- Parks the end of a drain hose behind a cleaning robot, where users hang it up and unhook it daily.
- The hose is 32 mm across. It ends in a cuff 36 mm in diameter and 16 mm long, under a wider collar that rests on the holder.
- Datum: middle of the flat rear face of a steel bracket that carries the holder. The bracket reaches 40 mm to each side.
- The cuff's centre must lie 24 mm behind that face and 60 mm to the left.
- Screw heads on the bracket leave a clear height of 20 mm for the holder.
- The hose must not jump out on bumps, but must come free with one hand and no latch.
- Allow for a downward tug of 100 N. Splashes of dirty water; 1,000 a year.

The difference between hose and cuff makes the latch. The eye is 36.5 mm and takes the cuff. The throat, open to the rear, is 33 mm: the 32 mm hose passes and the cuff doesn't. To free it, the user lifts the cuff its own 16 mm and draws the hose out. A bump would have to do both.

A throat cut straight through the round outline would end in two sharp points of 52°, where hands and hose pass daily. Both prongs therefore end in a 3 mm radius, which also leads the hose in.

That shape is a flat plate, so it is laser cut from 4.76 mm S235, welded to the bracket and powder coated with it. It fits the 20 mm height easily.

About 9 mm of metal surrounds the eye, but only 6 mm in front, where the plate ends level with the bracket's face. From there the plate runs back across the bracket as a tapering arm, because the eye itself lies beyond the bracket's edge. This gives a weld about 42 mm long. A 100 N tug, 24 mm out, bends that section with 2,400 / (42 × 4.76² / 6) = 15 MPa. The eye's place 41 mm to the side of the weld's middle also twists it, with about 13 MPa of shear.

The 6 mm neck in front of the eye works hardest, as it alone carries the left prong. Half the tug, 20 mm to its side and 21 mm behind it, bends it with 1,000 / (6 × 4.76² / 6) = 44 MPa and twists it with 1,050 / (0.22 × 6 × 4.76²) = 35 MPa. Together that is about 75 MPa, and S235 yields at 235 MPa.

The model, in CadQuery:

```python
"""Hose fork. Welded to the bracket; the drain hose's cuff sits in its eye, and the hose passes its throat when the cuff is lifted.

X looks forward, Y left and Z up. In plan the origin is the robot's: the bracket's rear face lies at x = -199.76 with its middle at y = 0, and z = 0 is the plate's underside.
"""

import math
import cadquery as cq

PLATE = 4.76
DRUM_RING = (-35, 76, 160)
FORK_AT = (-224, 60)
CUFF_D = 36
DRAIN_HOSE_D = 32
TIP_X, TIP_R = 15, 3  # the prongs' round ends, behind the eye's middle; hands and hose pass them daily


def spot(ring, angle):
    """The point on a ring at an angle."""
    x, y, r = ring
    return (x + r * math.cos(angle), y + r * math.sin(angle))


def turn(a, b):
    """The angle at which a belt, taken anticlockwise, leaves ring a and meets ring b."""
    dx, dy = b[0] - a[0], b[1] - a[1]
    return math.atan2(dy, dx) - math.acos((a[2] - b[2]) / math.hypot(dx, dy))


(x, y), face = FORK_AT, DRUM_RING[0] - DRUM_RING[2] - PLATE
half = DRAIN_HOSE_D / 2 + 0.5

eye = (x, y, CUFF_D / 2 + 9)
left_tip = (x - TIP_X, y + half + TIP_R, TIP_R)
right_tip = (x - TIP_X, y - half - TIP_R, TIP_R)
heel = (face - 2, 6, 8)

eye_start = math.acos((face - eye[0]) / eye[2])
heel_end = -math.acos((face - heel[0]) / heel[2])
left = turn(eye, left_tip)
right = turn(right_tip, heel)

# The outline runs round the left prong's end, into the throat and out round the right one; the throat's inner corners vanish in the eye
fork = (
    cq.Workplane("XY")
    .moveTo(*spot(heel, heel_end))
    .lineTo(*spot(eye, eye_start))
    .threePointArc(spot(eye, (eye_start + left) / 2), spot(eye, left))
    .lineTo(*spot(left_tip, left))
    .threePointArc(spot(left_tip, (left + 1.5 * math.pi) / 2), (x - TIP_X, y + half))
    .lineTo(x, y + half)
    .lineTo(x, y - half)
    .lineTo(x - TIP_X, y - half)
    .threePointArc(spot(right_tip, (0.5 * math.pi + right + math.tau) / 2), spot(right_tip, right))
    .lineTo(*spot(heel, right))
    .threePointArc(spot(heel, (right + heel_end) / 2), spot(heel, heel_end))
    .close()
    .extrude(PLATE)
    .cut(cq.Workplane("XY").center(*FORK_AT).circle((CUFF_D + 0.5) / 2).extrude(PLATE))
)

result = fork
```
